Background: in a model-car servo, this is the larger half of the first compound gear, turning at up to 4,500 rpm in grease.

Requirements:
- Mesh with the motor's 10-tooth pinion: module 0.3, 20°, profile shift +0.4, at 8.55 mm centres, for 4.7:1.
- Pass 0.08 N m, in both directions and without play, to a coaxial 12-tooth pinion of module 0.3 and shift +0.4. That pinion's end is left soft and turned down to 3.8 mm over its teeth for 1 mm, and its full 4.44 mm teeth follow.
- Stay square on that pinion for life.
- Outside diameter up to 14.6 mm, to pass a fixed tower; thickness up to 1.2 mm.
- 20,000 pieces a year.

The ratio gives 47 teeth. A shift of -0.4 answers the pinion's +0.4, so the centres stay standard and the tip circle is 14.46 mm, inside the limit.

At 1 mm thick it is a plain disc, so it is blanked from 16MnCr5 strip, then hobbed and case-hardened.

The pinion's turned-down teeth are already a key. The hole is therefore a matching twelve-pointed star, broached 0.01 mm tight on the tips, fitting on the flanks and clear at the roots. Pressing only on the tips centres the wheel and hardly squeezes the pinion's bore. A countersink on one face takes the staked ends of the pinion's teeth, while the full teeth support the other face. A small lead-in on that side starts the press.

CAD program (build123d, mm):

```python
"""First wheel."""

import math
from collections import namedtuple
from build123d import *

Gear = namedtuple("Gear", "module teeth shift backlash")
PRESSURE_ANGLE, SHIFT, ROOT_ROUND = 20, 0.4, 0.38
WHEEL_1 = Gear(0.3, 47, -SHIFT, 0.05)
PINION_1 = Gear(0.3, 12, SHIFT, 0.03)
WHEEL_1_W = 1
END_PLAY = 0.05
Stub = namedtuple("Stub", "d length pilot bore")
STUB_PRESS, STAKE = 0.01, 0.15
STUB_1 = Stub(3.8, WHEEL_1_W, 3.3, 2.03)


def level(z):
    return Plane.XY.offset(z)


def tip_d(gear):
    return gear.module * (gear.teeth + 2 + 2 * gear.shift)


def root_d(gear):
    return gear.module * (gear.teeth - 2.5 + 2 * gear.shift)


def polar(radius, degrees):
    return radius * math.cos(math.radians(degrees)), radius * math.sin(math.radians(degrees))


def half_tooth(gear, radius):
    """Half the angle that an involute tooth takes up at that radius."""
    alpha, pitch_r = math.radians(PRESSURE_ANGLE), gear.module * gear.teeth / 2
    there = math.acos(min(1, pitch_r * math.cos(alpha) / radius))
    thickness = gear.module * (math.pi / 2 + 2 * gear.shift * math.tan(alpha)) - gear.backlash
    return math.degrees(thickness / 2 / pitch_r + math.tan(alpha) - alpha - math.tan(there) + there)


def tooth_outline(gear, z=0, outside_d=None):
    """Spur teeth with one tooth on +X, topped at outside_d."""
    tip_r, root_r = (outside_d or tip_d(gear)) / 2, root_d(gear) / 2
    base_r = gear.module * gear.teeth / 2 * math.cos(math.radians(PRESSURE_ANGLE))
    foot_r, pitch = max(base_r, root_r + 1.5 * ROOT_ROUND * gear.module), 360 / gear.teeth
    flank = [(r, half_tooth(gear, r)) for r in (foot_r, 0.55 * foot_r + 0.45 * tip_r, tip_r)]
    root = flank[0][1] + math.degrees(max(ROOT_ROUND * gear.module, 0.7 * (foot_r - root_r)) / root_r)
    with BuildLine() as tooth:
        for side in (-1, 1):
            ThreePointArc(*[polar(r, side * half) for r, half in flank])
            TangentArc(polar(root_r, side * root), polar(foot_r, side * flank[0][1]), tangent=polar(1, side * (root - 90)))
        ThreePointArc(*[polar(tip_r, side * flank[2][1]) for side in (-1, 0, 1)])
        ThreePointArc(polar(root_r, root), polar(root_r, pitch / 2), polar(root_r, pitch - root))
    with BuildSketch(level(z)) as outline:
        make_face([edge.rotate(Axis.Z, k * pitch) for k in range(gear.teeth) for edge in tooth.edges()])
    return outline.sketch


def half_section(points):
    """A turned profile of (radius, z) points, to revolve about Z."""
    with BuildSketch(Plane.XZ) as section:
        with BuildLine():
            Polyline(*points, close=True)
        make_face()
    return section.sketch


def star_outline(gear, stub):
    """The hole for a stub: tight on its tips, size for size on its flanks and clear of its roots."""
    with BuildSketch() as star:
        add(tooth_outline(gear, 0, stub.d - STUB_PRESS))
        Circle(stub.pilot / 2)
    return star.sketch


def star_hole(gear, stub):
    """Countersunk at z = 0 for the staking, and at the far end as a lead-in."""
    sink_r, mouth_r, pilot_r = stub.d / 2 + STAKE, stub.d / 2 + END_PLAY, stub.pilot / 2 - END_PLAY
    with BuildPart() as hole:
        extrude(star_outline(gear, stub), amount=stub.length)
        revolve(half_section([(0, 0), (sink_r, 0), (pilot_r, sink_r - pilot_r), (pilot_r, stub.length - mouth_r + pilot_r), (mouth_r, stub.length), (0, stub.length)]), Axis.Z)
    return hole.part


with BuildPart() as wheel:
    extrude(tooth_outline(WHEEL_1), amount=WHEEL_1_W)
    add(star_hole(PINION_1, STUB_1), mode=Mode.SUBTRACT)

result = wheel.part
```
